A research robot without hands pushes objects, and holds boxes between its two arms. This part is the blunt end of each arm.

- It closes an aluminium forearm tube, 67 mm outside and 64 mm inside, cut square. The tube's bore is free for at least 40 mm. A nylon band, 70.2 mm outside and 12 mm wide, sits round the tube, flush with its end.
- It touches people and boxes at any angle, so the working end must have no edge and no radius under 35 mm.
- Load: 3 kg, acting about 50 mm beyond the tube's end, and ten times that when the robot falls on its arm.
- It sits at the far end of the arm, where each gram costs shoulder torque.
- It stays on for good.
- Indoor use; 20 a year.

Contact at any angle calls for a sphere. Its radius is 44 mm, with its centre 52 mm beyond the tube. It runs into a neck of the tube's own 67 mm, so the ball adds no step. The band round the tube's end still makes one of 1.6 mm, well inside the ball's girth.

The weight matters most here, so the ball is hollow with a 3.5 mm wall. A closed hollow body is hard to mill or mould in one piece. Sintering PA12 powder makes it without tooling, and the loose powder leaves through the open neck.

A spigot reaches 22 mm into the tube, with 0.15 mm of play a side for adhesive, and its end is tapered to start easily. Sintering can stray by 0.3 mm at this size, which is all of that play, so each spigot is sanded where needed to 0.3 mm under its own tube's bore. Its wall is 3.35 mm thick. The load's bending is greatest there: ten times 3 kg at 52 mm gives 294 × 52 = 15.3 N m, and over 9,100 mm³ that is 1.7 MPa, far below what the nylon bears.

The fall sets the ball's own wall. A hard floor touches it on a spot only 3 or 4 mm wide, and bends the shell there. With a wall of 2.5 mm that would make about 0.9 × 1.35 × 294 / 2.5² = 57 MPa, where sintered PA12 bears about 48 MPa. The wall of 3.5 mm brings this down to 29 MPa and costs about 17 g an arm. The spigot is strong enough with its bore of 57 mm. The program sets that bore by itself: taken from the ball's wall, it would thicken the spigot too and nearly double the cost.

The model, in build123d:

```python
"""Hand ball. The origin lies on the tube's axis, level with the elbow's axis; the tube ends at z = -286, and the ball hangs below it."""

from math import cos, radians, sin
from build123d import *

FOREARM = 338


def polar(radius, angle):
    return radius * cos(radians(angle)), radius * sin(radians(angle))


TUBE_D, TUBE_WALL, TUBE_END = 67, 1.5, -286
BALL_R = 44

spigot, inside, wall, neck = TUBE_D / 2 - TUBE_WALL - 0.15, 57 / 2, 3.5, 50  # the wall is the ball's, for a fall on a hard floor; the spigot has its own bore
with BuildPart() as ball:
    with BuildSketch(Plane.XZ):
        with BuildLine():
            for radius, sunk, end in ((BALL_R, 0, TUBE_D / 2), (BALL_R - wall, wall, inside)):
                shoulder = Vector(polar(radius, 90 - neck)) + Vector(0, -FOREARM)
                ThreePointArc((0, -FOREARM - radius), (radius, -FOREARM), shoulder)
                Line(shoulder, (end, TUBE_END - 12 - sunk))
            Polyline((TUBE_D / 2, TUBE_END - 12), (TUBE_D / 2, TUBE_END), (spigot, TUBE_END), (spigot, TUBE_END + 21), (spigot - 1, TUBE_END + 22), (inside, TUBE_END + 22), (inside, TUBE_END - 12 - wall))
            Line((0, -FOREARM - BALL_R), (0, wall - FOREARM - BALL_R))
        make_face()
    revolve(axis=Axis.Z)

result = ball.part
```
